On top of a servo motor's housing stands the power receptacle, and this piece carries it. The datum is the middle of the footprint on the flat housing; "ahead" is towards the shaft.
- Housing: four M3 threads, 25 apart across and 12 along. An earth lug, 8 mm wide, has its screw 11 ahead and 3.25 to the side. Three leads, spread over 18 across, come up 11 behind. A 1 mm gasket seals the joint.
- Receptacle, facing up: flange 38.1 square, M3 screws 29.4 apart each way, barrel 28.6 across and 9 deep, solder cups down to 13. It has a 1 mm gasket of its own.
- Inside, the leads need room for about two turns of slack, so the receptacle can be lifted out and soldered.

Keep within 42 square, the seat at most 35 above the housing. IP65, coolant, and pulls on the cable. Shell and housing must be joined electrically. 30,000 a year.

A small hollow box with bosses, 30,000 times a year, is a die casting. A380 also makes the electrical joint from shell to housing.

At 25.3 mm high it leaves 12.3 mm under the solder cups for the slack. The footprint is 39.5 square, just larger than the receptacle's flange, and the room inside is 33.

The four M3 screws to the housing stand inside, on a 3.2 mm floor, and are reached through the open top before the receptacle goes on. No screw hole then has to be sealed from outside. Between them a slot 18.4 wide passes the leads and leaves the earth lug free.

Round bosses in the corners take the receptacle's screws in blind threads.

Below, a 33 mm square land stands on the housing, and the gasket lies round it in a 0.8 mm recess. On top the recess leaves a small land at each screw. Both gaskets are squeezed by a fifth, and the screws clamp metal.

The model, in FreeCAD:

```python
"""Pedestal."""

import math
import FreeCAD as App
import Part
from FreeCAD import Vector

STOCK, DRAFT, CORE_DRAFT = 0.6, 1.2, 2.5
GASKET_GAP = 0.8
LAND_R = 2.3  # of the land round each receptacle screw
SHELL_HOLES = 29.4
SHELL_THREAD = 5.1  # of the four M3 under a receptacle; blind, so that no water passes the gasket
PEDESTAL = 39.5
PEDESTAL_H = 25.3
PEDESTAL_R = 3.5
PEDESTAL_ROOM, PEDESTAL_FLOOR, PEDESTAL_SLOT, PEDESTAL_BOSS_R = 33, 3.2, 18.4, 4.3
PEDESTAL_LAND, PEDESTAL_LAND_R = 33, 2  # stands on the housing, inside the gasket
PEDESTAL_SCREWS = (25, 12)  # four M3 inside, across and along
PEDESTAL_GASKET = 40.5


def square_of(across, along):
    return [(i * across / 2, j * along / 2) for i, j in ((1, 1), (-1, 1), (-1, -1), (1, -1))]


def lean(height, angle):
    return height * math.tan(math.radians(angle))


def outline(corners, z):
    """A closed wire at height z through square corners (x, y, radius)."""
    points, ends = [Vector(x, y, z) for x, y, _ in corners], []
    for k, corner in enumerate(points):
        radius = corners[k][2]
        come = (corner - points[k - 1]).normalize()
        go = (points[(k + 1) % len(points)] - corner).normalize()
        middle = corner + (go - come) * (radius * (1 - math.sqrt(0.5)))
        ends.append((corner - come * radius, middle, corner + go * radius))
    edges = []
    for k, (start, middle, end) in enumerate(ends):
        edges.append(Part.LineSegment(ends[k - 1][2], start).toShape())
        edges.append(Part.Arc(start, middle, end).toShape())
    return Part.Wire(edges)


def rounded(across, along, radius, z):
    return outline([(x, y, radius) for x, y in square_of(across, along)], z)


def cross(reach, edge, tip_r, inner_r, z):
    """A cross that leaves room for a boss or a land in each corner."""
    corners = []
    for c, s in ((1, 0), (0, 1), (-1, 0), (0, -1)):
        for x, y, r in ((reach, edge, tip_r), (edge, edge, inner_r), (edge, reach, tip_r)):
            corners.append((x * c - y * s, x * s + y * c, r))
    return outline(corners, z)


def tapped(d, pitch, depth):
    """The room of a blind tapped hole, from z = 0 down: the thread, then the rest of the tap drill and its point."""
    r, end = (d - pitch) / 2, -depth - 1.6 * pitch
    thread = Part.makeCylinder(d / 2, depth, Vector(0, 0, -depth))
    drill = Part.makeCylinder(r, -depth - end, Vector(0, 0, end))
    point = Part.makeCone(0, r, lean(r, 20), Vector(0, 0, end - lean(r, 20)))
    return thread.multiFuse([drill, point])


SHELL_SCREWS, FLOOR_SCREWS = square_of(SHELL_HOLES, SHELL_HOLES), square_of(*PEDESTAL_SCREWS)


def pedestal_casting():
    top, room, boss = PEDESTAL_H + STOCK, PEDESTAL_ROOM / 2, SHELL_HOLES / 2 - PEDESTAL_BOSS_R

    inset = lean(top + STOCK, DRAFT)
    body = Part.makeLoft([
        rounded(PEDESTAL, PEDESTAL, PEDESTAL_R, -STOCK),
        rounded(PEDESTAL - 2 * inset, PEDESTAL - 2 * inset, PEDESTAL_R - inset, top),
    ], True, True)

    inset = lean(top - PEDESTAL_FLOOR, 2)
    inside = Part.makeLoft([
        cross(room - inset, boss - inset, 1.5 - inset, PEDESTAL_BOSS_R + inset, PEDESTAL_FLOOR),
        cross(room, boss, 1.5, PEDESTAL_BOSS_R, top),
    ], True, True)

    inset = lean(PEDESTAL_FLOOR + STOCK, 2 * CORE_DRAFT)
    across, along = PEDESTAL_SLOT + 0.6, PEDESTAL_ROOM - 2
    slot = Part.makeLoft([
        rounded(across - 2 * inset, along - 2 * inset, 2 - inset, -STOCK),
        rounded(across, along, 2, PEDESTAL_FLOOR),
    ], True, True)

    return body.cut(inside).cut(slot)


half = PEDESTAL_GASKET / 2
pedestal = pedestal_casting().common(
    Part.makeBox(PEDESTAL_GASKET, PEDESTAL_GASKET, PEDESTAL_H, Vector(-half, -half, 0)))

land = Part.Face(rounded(PEDESTAL_LAND, PEDESTAL_LAND, PEDESTAL_LAND_R, 0)).extrude(Vector(0, 0, GASKET_GAP))
gasket = Part.makeBox(PEDESTAL_GASKET, PEDESTAL_GASKET, GASKET_GAP, Vector(-half, -half, 0)).cut(land)
pedestal = pedestal.cut(gasket)

# The recess of the receptacle gasket leaves a land under each screw
recess = Part.Face(cross(PEDESTAL / 2 + 1, SHELL_HOLES / 2 - LAND_R, 0.5, LAND_R, PEDESTAL_H - GASKET_GAP))
pedestal = pedestal.cut(recess.extrude(Vector(0, 0, GASKET_GAP)))

for x, y in FLOOR_SCREWS:
    pedestal = pedestal.cut(Part.makeCylinder(3.4 / 2, PEDESTAL_FLOOR, Vector(x, y, 0)))
for x, y in SHELL_SCREWS:
    pedestal = pedestal.cut(tapped(3, 0.5, SHELL_THREAD).translated(Vector(x, y, PEDESTAL_H)))

result = pedestal.removeSplitter()
Part.show(result)
```
